The live pin of an air plasma torch: an arc burns from its tip to an earthed barrel. It wears and is replaced from the front. Datum: the front face of the air ring it sits on, z forward, in mm.

- An M5 stud stands 8 out of the ring. This part screws onto it and clamps the ring.
- The ring's air holes open at a radius of 5.4, with mouths 1.5 across, and must stay free.
- A ceramic tube of 14 bore surrounds it and ends at z = 35. The arc must start beyond the tube's end, inside a barrel of 20 bore.
- The air swirls past and must flow freely.
- 0.65 A at 25 kHz; about 10 kV to strike.
- A spanner reaches it from the side once the tube is off.
- 300 a year for new machines, plus spares.

The tip must shed the arc's heat backward and still keep a sound thread when hot. Chromium-zirconium copper does both; pure copper would soften. It is turned from bar and stays bare.

The foot is 9 mm in diameter. That leaves the ring's air mouths open and a 2.5 mm annulus to the tube. Its M5 thread is 9.5 mm deep, so the 8 mm stud never bottoms and the foot clamps the ring.

From z = 14 the body tapers to a 4 mm pin, which keeps 8 mm from the barrel. The pin ends in a point 1 mm across at z = 36, 1 mm beyond the ceramic, so the field is strongest there and the arc starts at the tip. Whether it strikes reliably at 10 kV has to be tested.

Two flats, 8 mm across and starting at z = 8, take the spanner. Over the thread they leave a wall of 1.5 mm.

CAD program (build123d, mm):

```python
"""Electrode."""

from build123d import *

UP = (0, 0, 1)
STANDING = (Align.CENTER, Align.CENTER, Align.MIN)
PITCH = {3: 0.5, 4: 0.7, 5: 0.8, 6: 1.0, 10: 1.5}
POINT = 0.3  # the height of a drill's point, as a part of its diameter
EDGE = 0.3
ROD_FRONT_THREAD = 5
ELECTRODE_L, ELECTRODE_D, ELECTRODE_BODY_L, ELECTRODE_TAP, PIN_D = 36, 9, 14, 9.5, 4


def at(point, way=UP):
    """A place whose z axis points along way."""
    return Location(Plane(point, z_dir=way))


def outline(points, plane=Plane.XY):
    with BuildSketch(plane) as sketch:
        with BuildLine():
            Polyline(*points, close=True)
        make_face()
    return sketch.sketch


def half_section(*points):
    """The half section of a turned piece, from (diameter, z) corners."""
    return outline([(d / 2, z) for d, z in points], Plane.XZ)


def chamfered(side, points):
    ends = [(points[0][0] - side, points[0][1]), *points, (points[-1][0] - side, points[-1][1])]
    profile = []
    for before, (d, z, *size), after in zip(ends, points, ends[2:]):
        legs = [Vector((other[0] - d) / 2, other[1] - z).normalized() * size[0] for other in (before, after)] if size else [Vector()]
        profile += [(d + 2 * leg.X, z + leg.Y) for leg in legs]
    return profile


def turned(*points):
    """An outer profile from (diameter, z) corners with z rising; a third number chamfers that corner."""
    return chamfered(1, points)


def bar_section(outside):
    return half_section((0, outside[0][1]), *outside, (0, outside[-1][1]))


def drill(points, way, d, depth):
    """Flat-bottomed or through holes from the points, along way."""
    with Locations(*[at(p, way) for p in points]):
        Cylinder(d / 2, depth, align=STANDING, mode=Mode.SUBTRACT)


def blind_hole(points, way, d, depth):
    """Holes that end in the drill's point."""
    with BuildPart() as hole:
        revolve(half_section((0, 0), (d, 0), (d, depth), (0, depth + POINT * d)), Axis.Z)
    with Locations(*[at(p, way) for p in points]):
        add(hole.part, mode=Mode.SUBTRACT)


def tap(points, way, d, depth):
    """Blind tapped holes: the thread, and three pitches of core hole under it."""
    blind_hole(points, way, d - PITCH[d], depth + 3 * PITCH[d])
    drill(points, way, d, depth)


def mill_flats(across, start, end, turn=0, count=2):
    """Flats on a turned piece."""
    with Locations((0, 0, start)):
        with PolarLocations(across / 2, count, start_angle=turn):
            Box(across / 2, across, end - start, align=(Align.MIN, Align.CENTER, Align.MIN), mode=Mode.SUBTRACT)


ELECTRODE_OUTSIDE = turned((ELECTRODE_D, 0, EDGE), (ELECTRODE_D, ELECTRODE_BODY_L), (PIN_D, ELECTRODE_BODY_L + 5), (PIN_D, ELECTRODE_L - 2.5), (1, ELECTRODE_L))
ELECTRODE_FLATS = (8, 8, ELECTRODE_BODY_L + 2)

with BuildPart() as electrode:
    revolve(bar_section(ELECTRODE_OUTSIDE), Axis.Z)
    tap([(0, 0, 0)], UP, ROD_FRONT_THREAD, ELECTRODE_TAP)
    mill_flats(*ELECTRODE_FLATS)

result = electrode.part
```
